The iron of a small servo motor's stator is a stack of sheets about 23.5 mm long. This is one sheet; 1,340,000 are needed a year.

- Winding: twelve coils, one on each tooth, 75 turns of wire 0.34 mm over its enamel. A needle lays the wire through the slot mouths. Slot insulation is 0.125 mm thick.
- Each tooth carries 0.1 mWb at up to 400 Hz.
- Rotor: 19.8 mm across, with 0.3 mm of air round it.
- Housing: bore 37 H7 in a wall of only 0.9 mm at its thinnest, so it can bear no more than 0.05 mm of interference. A groove at 135°, 3.2 mm wide, reaches radius 19.7.
- The stack passes 0.76 N m to the housing. This is of aluminium, reaches 85 °C in service, and is shrunk on over a coat of epoxy that cures at 120 °C.

At 400 Hz, iron loss calls for thin silicon steel, and more than a million sheets a year call for a progressive die. I take M270-35A, 0.35 mm thick; 67 sheets make 23.45 mm.

The bore is 20.4 mm, for the 0.3 mm gap. The teeth have parallel sides 2.5 mm apart, so the flux density stays even along them: 0.1 mWb over 2.5 x 23.45 mm² is 1.7 T. Wider teeth would take room from the copper. The slot mouths are 1.6 mm wide for the needle, between shoes about 0.5 mm thick at their tips.

The outside is 37.02 mm, nominally 0.02 mm tight, which spares the thin housing. A fit that light can't be trusted with the torque, and at 85 °C it is gone: the aluminium bore has then grown about 0.03 mm more than the steel. The epoxy sets at 120 °C, with the bore at its widest, and so keeps the stack tight. Should it let go, a tab 3 mm wide, which reaches radius 19.4 in the groove, takes the torque. It sees about 40 N over the whole stack. The two corners at each slot's floor have a 0.4 mm radius, a little over the sheet's thickness, which suits the punches. The two at the shoes' roots are drawn sharp, and there a punch would soon wear and chip: they need the same 0.4 mm before the die is made.

CAD program (build123d, mm):

```python
"""Stator lamination."""

import math
from build123d import *

TIE_ANGLE = 135
HOUSING_BORE = 37
TEETH = 12
LAMINATION_T = 0.35
STATOR_D, STATOR_BORE = HOUSING_BORE + 0.02, 20.4
TOOTH_W, SLOT_MOUTH, SHOE_TIP, SHOE_ROOT, SLOT_FLOOR, SLOT_R = 2.5, 1.6, 10.7, 11.1, 16.8, 0.4
TAB_W, TAB_TOP, TAB_R = 3, 19.4, 0.4


def slope(angle):
    return math.tan(math.radians(angle))


def outline(corners, plane=Plane.XY):
    """A sketch through corners (u, v) or (u, v, radius)."""
    with BuildSketch(plane) as shape:
        with BuildLine():
            FilletPolyline(*[c[:2] for c in corners], radius=[c[2] if c[2:] else 0 for c in corners], close=True)
        make_face()
    return shape.sketch


def slot_corners():
    """One slot of the stator, about +x, from its mouth round to its mouth."""
    half = 180 / TEETH
    flank = lambda x: x * slope(half) - TOOTH_W / 2 / math.cos(math.radians(half))
    side = [(STATOR_BORE / 2 - 1, SLOT_MOUTH / 2, 0), (SHOE_TIP, SLOT_MOUTH / 2, 0), (SHOE_ROOT, flank(SHOE_ROOT), 0), (SLOT_FLOOR, flank(SLOT_FLOOR), SLOT_R)]
    return [(x, -y, r) for x, y, r in side] + side[::-1]


def lamination_rim():
    with BuildSketch() as rim:
        Circle(STATOR_D / 2)
        with PolarLocations(TAB_TOP - 1, 1, TIE_ANGLE):
            RectangleRounded(2, TAB_W, TAB_R)
    return rim.sketch


with BuildPart() as lamination:
    with BuildSketch():
        add(lamination_rim())
        Circle(STATOR_BORE / 2, mode=Mode.SUBTRACT)
        with PolarLocations(0, TEETH):
            add(outline(slot_corners()), mode=Mode.SUBTRACT)
    extrude(amount=LAMINATION_T)

result = lamination.part
```
